Design the guide roller for a saddle that runs on straight steel ways, in flux dust. A way is a 25.4 mm square bar of 450 HB. Its two running edges are ground to flanks at 45 degrees, 8 mm deep, which leaves a crown 9.4 mm wide. The roller's axis lies 38 mm from the crown. It turns on a sealed roller bearing, 30 × 55 × 34 mm, whose outer ring is 33 mm wide; the middle of the bearing must lie over the middle of the way. The roller has to guide sideways as well as carry, and one setting of its pin toward the way should take up all play. The load is up to 18 kN, at 50 mm/s at most. There are eight in a machine, 96 a year.

A vee with 45 degree flanks fits the way and centres itself, so pressing the roller onto the way removes play in both directions.

The vee's root is 72 mm across, 2 mm deeper than the crown, so that only the flanks touch. The rim is 96 mm, which reaches 2 mm past the flanks' outer edge. Each flank carries 18 / (2 × cos 45°) = 12.7 kN on a line 11.3 mm long, at about 830 MPa. So the vee is induction-hardened, on 42CrMo4.

The body is 40 mm wide. The bearing is pressed in from one side against a lip, 3.5 mm thick with a 48 mm hole, which brings the outer ring's middle under the vee. Its seat is 54.97 mm, and 8.5 mm of steel remains between it and the vee's root.

The roller is turned, hardened, and then ground on vee and seat, so that the two run true.

CAD program (build123d, mm):

```python
"""Roller. Its vee takes up the play both ways when the pin is set."""

from build123d import *

WAY = 25.4
WAY_BEVEL = 8  # two flanks at 45 degrees
ROLLER_D, ROLLER_FLANGE_D, ROLLER_W, ROLLER_ROOT_D, ROLLER_LIP_D = 76, 96, 40, 72, 48  # ROLLER_D: at the crown of the way
ROLLER_BEARING, ROLLER_INSET_RING, ROLLER_FIT = (30, 55, 34), 0.5, 0.03  # NNF 5006, whose outer ring is the narrower
ROLLER_LIP = (ROLLER_W - ROLLER_BEARING[2]) / 2 + ROLLER_INSET_RING


def outline(points, plane=Plane.XY):
    with BuildSketch(plane) as sketch:
        Polygon(*points, align=None)
    return sketch.sketch


def turned(points, mode=Mode.ADD):
    """Revolves a section of (diameter, z) points about z."""
    revolve(outline([(d / 2, z) for d, z in points], Plane.XZ), Axis.Z, mode=mode)


def vee_width(d):
    """Half the width of a roller's vee at a diameter."""
    return WAY / 2 - WAY_BEVEL + (d - ROLLER_D) / 2


seat, rim, middle = ROLLER_BEARING[1] - ROLLER_FIT, ROLLER_FLANGE_D, ROLLER_W / 2
vee = [(d, middle + s * vee_width(d)) for s, d in ((-1, rim), (-1, ROLLER_ROOT_D), (1, ROLLER_ROOT_D), (1, rim))]
with BuildPart() as roller:
    turned([(ROLLER_LIP_D, 0), (rim - 2, 0), (rim, 1), *vee, (rim, ROLLER_W - 1), (rim - 2, ROLLER_W), (seat + 2, ROLLER_W), (seat, ROLLER_W - 1),
            (seat, ROLLER_LIP), (ROLLER_LIP_D, ROLLER_LIP)])

result = roller.part
```
